This is one half of the housing of a bench gas controller, 90 mm long, and it also carries the main board. From the foot's centre, y pointing to the other half, which it meets at y 0: a metal body, 24 high with its side at y −16.5, runs from x −35 to 45 and has M3 threads at x ±28.5, z 8.5; an inlet flange, also 24 high but out to y −18.5, fills x −45 to −35; a top cap rests at z 95.45, with M3 threads at x ±38.5, z 91.5. The board's near face is at y −4.1, with holes for 2.2 mm tapping screws at x −28.5 and 4, z 41 and 81; it takes 100 N along x from a plug, and its micro-USB socket, 2.5 × 7.5, faces the −x end at y −5.35, z 47. A 0.3 mm label, 27.6 × 41.6, spans the joint there at z 61; rooms reach 60 °C and 4,000 are made a year.

At 4,000 a year, a shell with posts, ribs and openings is worth a mould, and PC-ABS is tough enough for bench use. Walls are 2 mm with 0.5° draft, and a skirt of the same thickness covers the metal body's side. Four countersunk holes take the case screws.

The board stands on four posts, 12.4 mm high. A plug's 100 N puts 25 N on each; alone, a post would see 32 MPa at its root. A rib 1.2 thick and 10 high joins each pair along the direction of the push and leaves only 2.4 mm of post free to bend.

The end walls have a rebate at the joint, 1.6 mm deep, for a lip on the other half, so the seam is not a straight gap. The label lies in a 0.5 mm recess. That recess and the 3.1 × 8.1 USB opening face sideways, so the mould needs one slide.

The part in CadQuery (millimetres):

```python
"""Front case."""

from math import radians, tan
import cadquery as cq

LENGTH, WIDTH, HEIGHT = 90, 37, 98
END, SIDE = LENGTH / 2, WIDTH / 2
WALL, DRAFT = 2, 0.5
SLOPE = tan(radians(DRAFT))
CLEAR = {3: 3.4, 4: 4.5}
FLANGE_T, BODY_H = 10, 24
BODY_X, BODY_Y = FLANGE_T - END, SIDE - WALL
LOW_SCREW_X, LOW_SCREW_Z = 28.5, 8.5
EDGE_R = 1.8
FILM_T = 0.25
CAP_T = 2.3
CAP_TOP = HEIGHT - FILM_T
CAP_Z = CAP_TOP - CAP_T
TOP_SCREW_X, TOP_SCREW_Z = 38.5, 91.5
CASE_SCREWS = [(s * x, z) for x, z in ((LOW_SCREW_X, LOW_SCREW_Z), (TOP_SCREW_X, TOP_SCREW_Z)) for s in (-1, 1)]
SINK_D = 6
SKIRT_GAP = 0.1
LIP_T, LIP_H = 0.95, 1.5  # lap of the seam
PANEL_W, PANEL_H, PANEL_Z, PANEL_DEPTH = 28, 42, 61, 0.5
BOSS_D = 4.4
PILOT_D = 1.75
RIB_T, RIB_H = 1.2, 10
USB_Z = 47
USB_W = 7.5
USB_H = 2.5
BOARD_HOLE = 2.4
MAIN_Y = -4.1
POSTS_X, POSTS_Z = (-28.5, 4), (41, 81)
MAIN_SCREWS = [(x, z) for x in POSTS_X for z in POSTS_Z]
USB_Y = MAIN_Y - USB_H / 2


def case_room():
    """The room inside the front case half."""
    room = (
        cq.Workplane("XZ")
        .center(0, HEIGHT / 2)
        .rect(LENGTH - 2 * WALL, 2 * HEIGHT)
        .extrude(BODY_Y, taper=DRAFT)
        .faces("<Y")
        .edges("|Z")
        .fillet(0.5)
    )
    outlet = (  # the flow body runs out under the outlet end
        cq.Workplane("XZ")
        .center(LENGTH / 2, BODY_H + 0.3 - HEIGHT / 4)
        .rect(LENGTH, HEIGHT / 2)
        .extrude(BODY_Y, taper=DRAFT)
    )
    return room.union(outlet)


def seam_lap(play):
    """The rear half's lip, or with play the front half's rebate; it pauses at the socket panel."""
    spans = [(1, BODY_H, CAP_Z), (-1, BODY_H, PANEL_Z - PANEL_H / 2), (-1, PANEL_Z + PANEL_H / 2, CAP_Z)]
    lap = cq.Workplane("XY")
    for end, low, high in spans:
        lap = lap.union(
            cq.Workplane("XY")
            .box(LIP_T + 2 * play, LIP_H + play, high - low - 4 + 4 * play)
            .translate((end * (END - WALL + LIP_T / 2), -(LIP_H + play) / 2, (low + high) / 2))
        )
    return lap


def panel_recess():
    """The label's recess in the inlet end, with the socket opening of the front half."""
    recess = (
        cq.Workplane("YZ")
        .workplane(offset=PANEL_DEPTH - END)
        .center(-PANEL_W / 4, PANEL_Z)
        .rect(PANEL_W / 2, PANEL_H)
        .extrude(-END)
    )
    opening = (
        cq.Workplane("YZ")
        .workplane(offset=-END)
        .center(USB_Y, USB_Z)
        .rect(USB_H + 0.6, USB_W + 0.6)
        .extrude(WALL + 0.5)
        .edges("|X")
        .fillet(0.8)
    )
    return recess.union(opening)


def case_half():
    half = (
        cq.Workplane("XZ")
        .center(0, (BODY_H + CAP_Z) / 2)
        .rect(LENGTH, CAP_Z - BODY_H)
        .extrude(SIDE, taper=DRAFT)
        .faces("<Y")
        .edges("|Z")
        .fillet(EDGE_R)
    )
    skirt = (  # skirt over the flow body
        cq.Workplane("XY")
        .box(END - BODY_X - 2 * SKIRT_GAP, WALL, BODY_H + SKIRT_GAP, centered=False)
        .translate((BODY_X + SKIRT_GAP, -SIDE, SKIRT_GAP))
    )
    return (
        half.union(skirt)
        .cut(case_room())
        .cut(panel_recess())
        .copyWorkplane(cq.Workplane("XZ", origin=(0, -SIDE, 0)))
        .pushPoints(CASE_SCREWS)
        .cskHole(CLEAR[3], SINK_D, 90, depth=WALL)
    )


def board_post(high):
    """y = 0 is the face that the board lies on."""
    lean = 2 * high * SLOPE
    corners = [(PILOT_D, 0), (BOSS_D, 0), (BOSS_D + lean, -high), (PILOT_D - lean, -high)]
    return (
        cq.Workplane("XY")
        .polyline([(d / 2, y) for d, y in corners])
        .close()
        .revolve(360, (0, 0, 0), (0, 1, 0))
    )


case = case_half().cut(seam_lap(0.1))

# posts for the main board
for x, z in MAIN_SCREWS:
    case = case.union(board_post(BODY_Y + MAIN_Y).translate((x, MAIN_Y, z)))

# ribs from post to post take the push of the plug
ribs = (
    cq.Workplane("ZX")
    .workplane(offset=-BODY_Y)
    .pushPoints([(z, sum(POSTS_X) / 2) for z in POSTS_Z])
    .rect(RIB_T, POSTS_X[1] - POSTS_X[0] - BOARD_HOLE)
    .extrude(RIB_H, taper=DRAFT)
)

result = case.union(ribs)
```
